Focus on a 6 kW laser cutting head is set by sliding two collimating lenses 4 mm either way inside a tube of 35 mm bore, and this holder carries them. Each lens is 30 mm across and 4 mm thick at its rim, with a 6 mm spacer between and an M32 x 1 ring, 4 mm thick, behind; taking the first lens's seat as zero, two opposite 4 mm pins at 14 mm toward the fibre reach out through slots in the tube to the focus ring. A spring of 34.5 mm outside diameter and 1.8 mm wire pushes the holder toward the fibre, where the tube leaves 26 mm of room from that seat at mid travel; the beam needs 24 mm clear, and 60 holders are made a year.

The holder must slide freely without tilting the lenses. It is turned from 6061 to 34.95 mm, and a 10 µm anodised film brings it to 34.96 mm. This leaves 0.04 mm in the tube, and the holder is 42 mm long, 1.2 times its diameter, so that it doesn't jam. Black anodising soaks up stray light and hardens the sliding surface.

The lenses drop into a 30.1 mm seat against a shoulder. The bore widens to 32 mm 3 mm before the end of the 14 mm stack. After 2 mm for run-out the M32 thread starts, 1 mm before that end, so the ring always clamps glass and never runs out of thread. Beyond the ring a narrow end face takes the spring.

Toward the fibre the bore is 25 mm, just clear of the beam. This leaves walls of 5 mm for the pins. Both pin holes are reamed in one pass across the holder, so that the two pins stand in line and the focus ring pushes them evenly.

CAD program (build123d, mm):

```python
"""Collimator cell. The first lens's seat lies at z = 100, and z points away from the fibre."""

import math
from collections import namedtuple
from build123d import *

PY = (0, 1, 0)
PZ = (0, 0, 1)
PITCH = {3: 0.5, 4: 0.7, 5: 0.8, 6: 1, 8: 1.25, 10: 1.5, 12: 1.75, 16: 2, 20: 2.5}
TAP_DRILL = {3: 2.5, 4: 3.3, 5: 4.2, 6: 5, 8: 6.8, 10: 8.5, 12: 10.2, 16: 14, 20: 17.5}
DRILL_POINT = 140
RAMP = math.tan(math.radians(30))
PILOT_PLAY = 0.04
REAM_STOCK, REAM_PAST = 0.2, 1.5
Drill = namedtuple("Drill", "name at out d depth point", defaults=[DRILL_POINT])
Ream = namedtuple("Ream", "name at out d depth")
Tap = namedtuple("Tap", "name at out m depth")
Pocket = namedtuple("Pocket", "name out floor height outline island faced lead", defaults=(None, False, None))
Chamfer = namedtuple("Chamfer", "name at out d lead")
Ticks = namedtuple("Ticks", "name out floor height radius edge count")
Rebate = namedtuple("Rebate", "name out floor height path d")


def rect(u0, u1, v0, v1, r=0):
    return [(u0, v0, r), (u1, v0, r), (u1, v1, r), (u0, v1, r)]


def level(axis, value):
    """The sketch plane across an axis; its coordinates are the two other axes in their order."""
    return Plane.YZ.offset(value) if axis[0] else Plane.XZ.offset(-value) if axis[1] else Plane.XY.offset(value)


def turns(corners):
    """Each corner with its radius and the directions in and out."""
    points = [Vector(*c[:2]) for c in corners]
    for k, point in enumerate(points):
        radius = corners[k][2] if len(corners[k]) > 2 else 0
        yield point, radius, (point - points[k - 1]).normalized(), (points[(k + 1) % len(points)] - point).normalized()


def inset(corners, by):
    """The outline moved inward."""
    hand = math.copysign(1, sum(a[0] * b[1] - a[1] * b[0] for a, b in zip(corners, corners[1:] + corners[:1])))
    moved = []
    for point, radius, a, b in turns(corners):
        shift = Vector(-a.Y - b.Y, a.X + b.X) * (hand * by / (1 + a.dot(b)))
        convex = math.copysign(1, a.cross(b).Z * hand)
        moved.append((point.X + shift.X, point.Y + shift.Y, max(radius - by * convex, 1) if radius else 0))
    return moved


def rounded(corners, closed=True):
    """The wire through corners that are rounded by their third number."""
    arcs = []
    for point, radius, a, b in turns(corners):
        half = math.radians(a.get_angle(b)) / 2
        back = radius * math.tan(half)
        arcs.append((point - a * back, point + (b - a).normalized() * (radius / math.cos(half) - radius) if radius else None, point + b * back))
    edges = []
    for k, (start, middle, end) in enumerate(arcs):
        if middle is not None:
            edges.append(Edge.make_three_point_arc(start, middle, end))
        following = arcs[(k + 1) % len(arcs)][0]
        if (following - end).length > 1e-5 and (closed or k < len(arcs) - 1):
            edges.append(Edge.make_line(end, following))
    return Wire(edges)


def profile(corners, plane=Plane.XY):
    return plane * Face(rounded(corners))


def tapered(axis, sections, mode=Mode.ADD):
    """Lofts (level, outline) pairs along an axis with straight flanks."""
    return loft([profile(corners, level(axis, value)) for value, corners in sections], ruled=True, mode=mode)


def broken(section):
    """The points (r, z) of a turned section, each corner chamfered by its third number."""
    points = []
    for point, size, a, b in turns(section):
        points += [point - a * size, point + b * size] if size else [point]
    return [(p.X, p.Y) for p in points]


def spin(section, origin=(0, 0, 0), axis=PZ, mode=Mode.ADD, blend=False):
    """Revolves a section (r, z); its third numbers are chamfers, or radii with blend."""
    across = Plane(origin, z_dir=axis).x_dir
    plane = Plane(origin, x_dir=across, z_dir=across.cross(Vector(axis)))
    return revolve(profile(section if blend else broken(section), plane), Axis(origin, axis), mode=mode)


def point_of(d, angle=DRILL_POINT):
    return d / 2 / math.tan(math.radians(angle / 2))


def drill_depth(tap):
    return tap.depth + 3 * PITCH[tap.m]


def hole_section(cut):
    if isinstance(cut, Tap):
        r, deep = TAP_DRILL[cut.m] / 2, drill_depth(cut)
        return [(0, 1), (cut.m / 2, 1), (cut.m / 2, -cut.depth), (r, -cut.depth), (r, -deep), (0, -deep - point_of(2 * r))]
    r = cut.d / 2
    if isinstance(cut, Chamfer):
        return [(0, 0), (r + cut.lead, 0), (r, -cut.lead), (0, -cut.lead)]
    if isinstance(cut, Drill):
        return [(0, 1), (r, 1), (r, -cut.depth), (0, -cut.depth - point_of(cut.d, cut.point))]
    if isinstance(cut, Ream):
        pilot, deep = r - REAM_STOCK / 2, cut.depth + REAM_PAST
        return [(0, 1), (r, 1), (r, -cut.depth), (pilot, -cut.depth), (pilot, -deep), (0, -deep - point_of(2 * pilot))]
    mouth = [(r + cut.lead, cut.over), (r + cut.lead, 0)][cut.over == 0:] + [(r, -cut.lead)] if cut.lead else [(r, cut.over)]
    return [(0, cut.over), *mouth, (r, -cut.depth), (0, -cut.depth)]


def machine(cuts):
    """Takes faces, pockets, bores, drilled and tapped holes out of the part that is being built."""
    for cut in cuts:
        if isinstance(cut, Pocket):
            floor = profile(cut.outline, level(cut.out, cut.floor))
            if cut.island:
                floor = floor.cut(profile(cut.island, level(cut.out, cut.floor)))
            extrude(floor, amount=cut.height, dir=cut.out, mode=Mode.SUBTRACT)
            if cut.lead:
                mouth, wide = cut.lead
                tapered(cut.out, [(mouth - sum(cut.out) * wide / RAMP, cut.outline), (mouth, inset(cut.outline, -wide))], Mode.SUBTRACT)
        elif isinstance(cut, Ticks):
            tick = extrude(profile(rect(cut.radius - 0.5, cut.edge + 2, -0.5, 0.5, 0.5), level(cut.out, cut.floor)), amount=cut.height, dir=cut.out, mode=Mode.PRIVATE)
            add([Rot(0, 0, 360 * k / cut.count) * tick for k in range(cut.count)], mode=Mode.SUBTRACT)
        elif isinstance(cut, Rebate):
            extrude(level(cut.out, cut.floor) * Face(rounded(cut.path, False).offset_2d(cut.d / 2)), amount=cut.height, dir=cut.out, mode=Mode.SUBTRACT)
        else:
            tool = spin(hole_section(cut), mode=Mode.PRIVATE)
            add([Plane(point, z_dir=cut.out).location * tool for point in cut.at], mode=Mode.SUBTRACT)


BEAM_BORE = 26
LENS_D = 30
LENS_EDGE = 4
LENS_GAP = 6
RING_THREAD = 32


def lens_seat(shoulder, mouth):
    """The inside of a lens holder from its mouth: thread for the ring, seat, shoulder."""
    way = math.copysign(1, mouth - shoulder)
    step = shoulder + way * (2 * LENS_EDGE + LENS_GAP - 3)
    return [(RING_THREAD / 2, mouth), (RING_THREAD / 2, step), (LENS_D / 2 + 0.05, step), (LENS_D / 2 + 0.05, shoulder), (BEAM_BORE / 2, shoulder)]


COLLIMATOR_Z = 100
SLIDER_D = 35
SLIDER_FROM = 80
SLIDER_TO = 122
FOCUS_PIN = 4
FOCUS_PIN_Z = 86
SLIDER_R, SLIDER_BORE = (SLIDER_D - PILOT_PLAY) / 2, 25
SLIDER = [(SLIDER_BORE / 2, SLIDER_FROM), (SLIDER_R, SLIDER_FROM, 0.5), (SLIDER_R, SLIDER_TO, 0.2), *lens_seat(COLLIMATOR_Z, SLIDER_TO)[:4], (SLIDER_BORE / 2, COLLIMATOR_Z)]
SLIDER_CUTS = [Ream("pin holes", [(0, SLIDER_R, FOCUS_PIN_Z)], PY, FOCUS_PIN, SLIDER_D + 0.5)]
section = SLIDER
cuts = SLIDER_CUTS

with BuildPart() as part:
    spin(section)
    machine(cuts)

result = part.part
```
